- Base that carries an upright antenna post on a vehicle's sloping rear corner.
- The skin there is 3 mm aluminium and leans 35° from horizontal. Datum: where the post's axis meets the base.
- The post is an aluminium bar, 15.9 mm across, cut at a slant to stand vertical. It is welded on.
- The skin has two 4.2 mm holes for 4 mm rivets, 24 mm to either side of the datum across the slope, and a 9 mm hole for the antenna's lead, 20 mm down the slope. "Down the slope" is measured square to the vehicle's length; the skin's steepest line is turned 9° from that, toward the rear.
- A branch may push the antenna with 100 N, about 220 mm up.
- The same item must serve the left and right corners.
- Rain; 24 a year.

Welding a solid bar straight onto 3 mm skin would warp the skin and concentrate every knock at one spot. The base puts a stiff plate between them: aluminium 5052-H32, 6.35 mm thick, which welds to the post on the bench and is then riveted to the painted body.

The branch makes 100 N × 0.22 m = 22 N m. The plate's nearest edge is 18 mm from the rivet line, so the two rivets share about 1.2 kN, or 0.6 kN each.

Cut at a slant, the post covers an oval of 15.9 by 19.4 mm. The rivets at 24 mm clear it, and so does the lead's hole at 20 mm, though only by about 6 mm of metal. The plate reaches 32 mm down the slope to surround that hole.

The outline, 50 by 68 mm with 8 mm corners, is symmetric about the line from the datum through the lead's hole, so one laser-cut part fits both sides. The post's slant must follow the skin's steepest line, so turn it 9° toward the vehicle's rear on the base before welding, which is the opposite way on left and right. Welded in line with the base, the post would lean about 5°.

The model, in CadQuery:

```python
"""Post foot.

x runs down the slope, z out of the skin. The origin is on the underside, one plate thickness beneath the point where the post's axis meets the top.
"""

import cadquery as cq

PLATE = 6.35
RIVET_HOLE = 4.2

POST_FOOT_HOLES = [(0, -24), (0, 24)]
AERIAL_HOLE = (20, 0)

foot = (
    cq.Workplane("XY")
    .polyline([(-18, -34), (32, -34), (32, 34), (-18, 34)])
    .close()
    .extrude(PLATE)
    .edges("|Z")
    .fillet(8)
)

rivet_holes = cq.Workplane("XY").pushPoints(POST_FOOT_HOLES).circle(RIVET_HOLE / 2).extrude(PLATE)
aerial_hole = cq.Workplane("XY").pushPoints([AERIAL_HOLE]).circle(9 / 2).extrude(PLATE)

result = foot.cut(rivet_holes).cut(aerial_hole)
```
